Small workpieces are hard to clamp on a measuring machine's big granite table. They are to stand on short posts, screwed into a loose plate that lies on the stone.

Requirements:
- A post must go anywhere in an area of 400 × 400 mm, to within 10 mm of the wished place.
- Posts: 16 mm diameter with an M4 stud 8 mm long, the first 2 mm of it relieved. No stud may touch the stone.
- Workpieces up to 10 kg, on three or more posts.
- The plate lies flat on lapped granite, must not scratch or rock, and is lifted on and off by one person.
- Threads and surface see daily use with steel parts.
- 40 a year.

A square grid of threads leaves any point at most 0.71 of a pitch from a hole. To stay within 10 mm the pitch may be 14 mm at most; I take 12.5 mm, which gives 8.8 mm. Over 400 mm that makes 33 × 33 = 1089 M4 holes.

The plate is 10 mm thick, so a post's 8 mm stud ends 2 mm above the stone and still has 6 mm of full thread. The load goes straight down into the granite, so strength asks for nothing more. At 455 × 460 mm there is a border of about 30 mm round the grid to hold it by, and in 6061-T6 it weighs about 5.3 kg.

It is milled on a vacuum table, which needs a closed plate to hold. So both faces are milled flat first, while it is still closed. Then it is clamped by its border on a waste board, and the grid is drilled and tapped through, and deburred on both sides. Hard anodising, 30 µm, protects threads and faces from steel parts. Half of it grows outward, which takes 4 × 15 = 60 µm off the threads' pitch diameter, so they are tapped 60 µm oversize.

The model, in build123d:

```python
"""Fixture plate."""

from build123d import *

FIXTURE = (455, 460, 10)
GRID = 12.5
GRID_N = 33


def outline(*corners):
    """A sketch through corners (u, v) or (u, v, radius)."""
    area = sum(a[0] * b[1] - b[0] * a[1] for a, b in zip(corners, (*corners[1:], corners[0])))
    with BuildSketch() as sketch:
        Polygon(*[c[:2] for c in corners[::1 if area > 0 else -1]], align=None)
        for c in corners:
            if len(c) > 2 and c[2]:
                fillet(sketch.vertices().sort_by_distance((c[0], c[1], 0))[0], c[2])
    return sketch.sketch


def oblong(u0, u1, v0, v1, r=0):
    return outline((u0, v0, r), (u1, v0, r), (u1, v1, r), (u0, v1, r))


def prism(plane, sketch, start, end, mode=Mode.ADD, taper=0):
    """Extrudes a sketch between two offsets of a plane."""
    if end < start and taper:
        plane, sketch, start, end = Plane(plane.origin, plane.x_dir, -plane.z_dir), sketch.mirror(Plane.XZ), -start, -end
    return extrude(plane.offset(start) * sketch, amount=end - start, dir=plane.z_dir, taper=taper, mode=mode)


def along_z(sketch, start, end, mode=Mode.ADD, taper=0):
    return prism(Plane.XY, sketch, start, end, mode, taper)


def centred(size, r=0, grow=0, v=0):
    return oblong(-size[0] / 2 - grow, size[0] / 2 + grow, v - size[1] / 2 - grow, v + size[1] / 2 + grow, r)


with BuildPart() as plate:
    holes = [Wire.make_circle(2, Plane(place)) for place in GridLocations(GRID, GRID, GRID_N, GRID_N)]  # M4
    along_z(Face(centred(FIXTURE, 3).wire(), holes), 0, FIXTURE[2])

result = plate.part
```
